Two finished optical plugs must be held side by side and released together by one thumb. Technicians also take the pair apart by hand to swap sides. One million a year; flame rating V-0. Distances in mm from the plug noses, heights from the plug axes.

- Plug bodies: 4.47 square, corners R0.4, at 6.25 pitch, free from 14.2 to 19.6. Small tabs in front end at 14.2. Each side has an upright groove 0.4 deep from 16.0 to 17.8.
- Each plug's latch tail is 2.3 wide, ends at 14.2 with its top at 6.9, and swings down to the body's top, reaching back to 14.9.
- Pressing must lower the latch shoulders, at 8.6, by 1.1, with 15 N at most.
- Cable boots begin at 19.6. The next pair is 14 away, centre to centre.
- The pair is drawn out of its port by gripping this part.

Snapping on and off asks for a tough, springy plastic, and V-0 polyamide 6 gives both. I mould the clip in one piece with its trigger.

It is open below, so it goes down over finished plugs. Lips narrow each opening to 3.47 mm, with lead-ins beneath. Inside it is 4.43 mm wide, so it hugs the bodies and sets the pitch. Keys 1.4 mm long drop into the side grooves and carry the pull when the pair is drawn out.

The trigger rises from the back and arches forward to 12.6, overlapping both tails by 1.6 mm with a 0.1 mm gap. At 9.8 mm wide it covers them both. The front is 0.45 mm thick; under the thumb a 0.8 mm pad keeps it from bowing, so it bends in its leg. Four low ribs give grip. The leg's back runs out flush with the clip's, without a notch, and its inner root has a 0.4 mm radius. Notches in the roof let the tails swing down. The thumb force has to be tested.

The model, in FreeCAD:

```python
"""Duplex clip."""

import math

import FreeCAD as App
import Part
from FreeCAD import Vector

DRAFT = 0.55
SLOPE = math.tan(math.radians(DRAFT))
PITCH = 6.25
FRAME = 4.47
FRAME_R = 0.4
LEVER_W = 2.3
HALF = FRAME / 2
LEAD = 0.3
PLAY = 0.2
LATCH_END = 14.2
LATCH_TOP = 6.9
END_PLAY = 0.1
RECESS_X, RECESS_END, RECESS_DEEP = 16.0, 17.8, 0.4
CLIP_X, CLIP_END, CLIP_WALL, CLIP_R = 14.2, 19.6, 0.75, 1.1
CLIP_BORE, INNER_LIP, OUTER_LIP, NOTCH_L = FRAME - 0.04, 0.4, 0.6, 1.1  # its sides spring, and hug the plugs without play
CLIP_H = FRAME + 2 * CLIP_WALL
CLIP_W = CLIP_H + PITCH
TRIGGER_X, TRIGGER_BACK, TRIGGER_W, TRIGGER_R = 12.6, CLIP_END - 0.35, 9.8, 2.1  # its tip, and the middle line of its leg and bend
TRIGGER_T = 0.45
TRIGGER_GAP = 0.1
TRIGGER_ROOT_R = 0.4
PAD_T, PAD_X, PAD_RAMP, PAD_R = 0.8, LATCH_END + END_PLAY, 1.0, 1.4  # the trigger's thumb pad, thickened from below
RIBS, RIB_R, RIB_H, RIB_FIRST, RIB_PITCH = 4, 0.25, 0.16, 1.7, 0.85


def rounded_rect(x, y, width, height, radius):
    """A wire across the X axis, centred on y."""
    dy, dz = width / 2 - radius, height / 2 - radius
    centres = [Vector(x, y + a, b) for a, b in ((-dy, -dz), (dy, -dz), (dy, dz), (-dy, dz), (-dy, -dz))]
    return Part.makePolygon(centres).makeOffset2D(radius)


def clip_bores(x, length):
    return [
        Part.Face(rounded_rect(x, y, CLIP_BORE, CLIP_BORE, FRAME_R)).extrude(Vector(length, 0, 0))
        for y in (-PITCH / 2, PITCH / 2)
    ]


def edge_near(shape, x, z):
    """The edge whose middle is nearest to (x, 0, z)."""
    return min(shape.Edges, key=lambda e: e.CenterOfMass.distanceToPoint(Vector(x, 0, z)))


def on_side(x, z):
    return Vector(x, TRIGGER_W / 2, z)


def trigger_line(out=0):
    """Up the trigger's leg and forward to its tip, with draft on both; out: beyond its middle line."""
    back, top = TRIGGER_BACK + out, LATCH_TOP + TRIGGER_GAP + TRIGGER_T / 2 + out
    return on_side(back, HALF + LEAD), on_side(back - 0.05, top - 0.07), on_side(TRIGGER_X + TRIGGER_T / 2, top)


def trigger_underside():
    """Behind the latch tails it steps down into a stiff pad, which doesn't bow under the thumb; it has draft toward the tip."""
    root, _, tip = trigger_line(-TRIGGER_T / 2)
    step = PAD_T - TRIGGER_T
    corners = [
        on_side(x, tip.z - down - (x - tip.x) * SLOPE)
        for x, down in ((root.x - 0.05, step), (PAD_X + PAD_RAMP, step), (PAD_X, 0))
    ]
    return [root, *corners, tip]


inner, outer, lip = PITCH / 2 - HALF + INNER_LIP, PITCH / 2 + HALF - OUTER_LIP, -HALF - PLAY

shrink = (CLIP_END - CLIP_X) * SLOPE
clip = Part.makeLoft(
    [
        rounded_rect(CLIP_END, 0, CLIP_W, CLIP_H, CLIP_R),
        rounded_rect(CLIP_X, 0, CLIP_W - 2 * shrink, CLIP_H - 2 * shrink, CLIP_R - shrink),
    ],
    True,
    True,
)

# the ribbed trigger arches over both latch tails, and stays behind the port's mouth when pressed
foot, corner, tip = trigger_line(TRIGGER_T / 2)
root, pad_back, pad_front, ramp_end, under_tip = trigger_underside()
width = Vector(0, -TRIGGER_W, 0)
along = (corner - tip).normalize()
inward = along.cross(Vector(0, -1, 0))

# the tip's round is tangent to the top
tip_r = (tip.z - under_tip.z) / 2 / along.x
tip_middle = tip + inward * tip_r - Vector(tip_r, 0, 0)
outline = Part.makePolygon([under_tip, ramp_end, pad_front, pad_back, root, foot, corner, tip])
tip_round = Part.Arc(tip, tip_middle, under_tip).toShape()
trigger = Part.Face(Part.Wire([*outline.Edges, tip_round])).extrude(width)
trigger = trigger.makeFillet(PAD_R, [edge_near(trigger, p.x, p.z) for p in (pad_back, pad_front, ramp_end)])
trigger = trigger.makeFillet(TRIGGER_R + TRIGGER_T / 2, [edge_near(trigger, corner.x, corner.z)])

# the leg's back runs out flush with the clip's, without a notch
leg_back = max(trigger.Faces, key=lambda f: f.CenterOfMass.x)
bend = max((v.Point for v in leg_back.Vertexes), key=lambda p: p.z)
flush = Part.makePolygon([foot, on_side(CLIP_END, CLIP_H / 2), on_side(bend.x, bend.z), foot])
flush = Part.Face(flush).extrude(width)

ribs = [tip + along * (RIB_FIRST + k * RIB_PITCH) + inward * (RIB_R - RIB_H) for k in range(RIBS)]
ribs = [Part.makeCylinder(RIB_R, TRIGGER_W, p, Vector(0, -1, 0)) for p in ribs]

trigger = trigger.multiFuse([flush, *ribs]).removeSplitter()
clip = clip.fuse(trigger).removeSplitter()
clip = clip.makeFillet(TRIGGER_ROOT_R, [edge_near(clip, TRIGGER_BACK - TRIGGER_T / 2, CLIP_H / 2)])

# open below: it snaps down over two finished plugs, and comes off to change polarity
opening = [
    Vector(CLIP_X, y, z)
    for y, z in (
        (inner, 0),
        (inner, lip),
        (inner - 1, lip - 1.2),
        (outer + 1, lip - 1.2),
        (outer, lip),
        (outer, 0),
        (inner, 0),
    )
]
opening = Part.Face(Part.makePolygon(opening)).extrude(Vector(CLIP_END - CLIP_X, 0, 0))
for bore in clip_bores(CLIP_X, CLIP_END - CLIP_X):
    clip = clip.cut(bore)
clip = clip.cut(opening).cut(opening.mirror(Vector(0, 0, 0), Vector(0, 1, 0)))

# a key on each side of each plug takes the pull
key_l = RECESS_END - RECESS_X - 2 * PLAY
key_gap = FRAME - 2 * RECESS_DEEP + 0.1
keys = [
    bore.cut(Part.makeBox(key_l, key_gap, FRAME, Vector(RECESS_X + PLAY, y - key_gap / 2, -HALF)))
    for bore, y in zip(clip_bores(RECESS_X + PLAY, key_l), (-PITCH / 2, PITCH / 2))
]
clip = clip.multiFuse([key for pair in keys for key in pair.Solids]).removeSplitter()

# the latch tails go down into these notches
notch_w = LEVER_W + 2 * LEAD
for y in (-PITCH / 2, PITCH / 2):
    clip = clip.cut(Part.makeBox(NOTCH_L, notch_w, CLIP_H / 2, Vector(CLIP_X, y - notch_w / 2, HALF - CLIP_H / 4)))

result = clip.removeSplitter()
Part.show(result)
```
